- One leaf of a flexible pack that carries torque between two shaft flanges while they tilt and move along the axis.
- Twenty leaves share a 5 mm space. 16,000 a year.
- Eight bushings, 14.99 mm across, stand evenly on a 160 mm circle about the shaft axis. They belong to the two flanges in turn.
- Round each bushing, washers clamp the pack on a 21 mm flat, then curve away at 60 mm radius out to 27 mm.
- A 115 mm sleeve passes through the middle and may move 0.2 mm sideways.
- Four 6.35 mm screws pass on a 184 mm circle, each 14 degrees from a bushing.
- Peak torque is 10,000 N m for the whole pack. Movement is 1.5 mm either way and 0.37 degrees of tilt, for years, outdoors under a guard and without grease.

Twenty leaves in 5 mm makes each 0.25 mm thick. Bent round the washer's 60 mm curve, such a leaf sees about 400 MPa, which hard-rolled 301 stainless stands. It also needs no coating.

Between bushings the leaf works as a link in tension. Eight scallops of 40 mm radius narrow each link to 22 mm, so it bends easily and the screws pass with 2 mm to spare. At peak a link pulls 33.8 kN, or 307 MPa across the pack's waist, plus up to 160 MPa because the waist lies slightly inside the line of pull. The lobes stay wider than the washers, and the 122 mm bore clears the sleeve by 3.5 mm.

The quantity pays for a compound die that pierces and blanks together, which holds the pitch of the holes. These are then sized to 15 mm H7 so that all leaves share the load. Lobe corners are rounded to 2 mm for the die, and the edges are brushed because fatigue cracks start there.

The part in FreeCAD (millimetres):

```python
"""Disc."""

import math

import FreeCAD as App
import Part
from FreeCAD import Vector

BOLTS = 8
BOLT_CIRCLE = 160
BOLT_STEP = 360 / BOLTS
DISC_T = 0.25
DISC_D = 198
DISC_BORE = 122
DISC_HOLE = 15  # H7
SCALLOP_R, SCALLOP_CIRCLE = 40, 246
LOBE_R = 2


def polar(radius, angle):
    a = math.radians(angle)
    return Vector(radius * math.cos(a), radius * math.sin(a), 0)


def lobe_arc(centre, start, end):
    """The rounding of a lobe's corner, from start to end about centre."""
    middle = centre + ((start - centre) + (end - centre)).normalize() * LOBE_R
    return Part.Arc(start, middle, end).toShape()


# The lobe roundings touch the rim from inside and the scallops from outside
disc_r = DISC_D / 2
scallop_at = SCALLOP_CIRCLE / 2
round_at = disc_r - LOBE_R
round_angle = math.degrees(math.acos(
    (round_at**2 + scallop_at**2 - (SCALLOP_R + LOBE_R)**2)
    / (2 * round_at * scallop_at)))

edges = []
for i in range(BOLTS):
    angle = (i + 0.5) * BOLT_STEP
    scallop = polar(scallop_at, angle)
    c1 = polar(round_at, angle - round_angle)
    c2 = polar(round_at, angle + round_angle)
    p1 = polar(disc_r, angle - round_angle)
    p2 = scallop + (c1 - scallop).normalize() * SCALLOP_R
    p3 = scallop + (c2 - scallop).normalize() * SCALLOP_R
    p4 = polar(disc_r, angle + round_angle)
    p5 = polar(disc_r, angle + BOLT_STEP - round_angle)
    edges += [
        lobe_arc(c1, p1, p2),
        Part.Arc(p2, polar(scallop_at - SCALLOP_R, angle), p3).toShape(),
        lobe_arc(c2, p3, p4),
        Part.Arc(p4, polar(disc_r, angle + BOLT_STEP / 2), p5).toShape(),
    ]

outline = Part.Face(Part.Wire(edges))
disc = outline.extrude(Vector(0, 0, DISC_T))

holes = [Part.makeCylinder(DISC_BORE / 2, DISC_T + 2, Vector(0, 0, -1))]
for i in range(BOLTS):
    position = polar(BOLT_CIRCLE / 2, i * BOLT_STEP) + Vector(0, 0, -1)
    holes.append(Part.makeCylinder(DISC_HOLE / 2, DISC_T + 2, position))
disc = disc.cut(holes)

result = disc
Part.show(result)
```
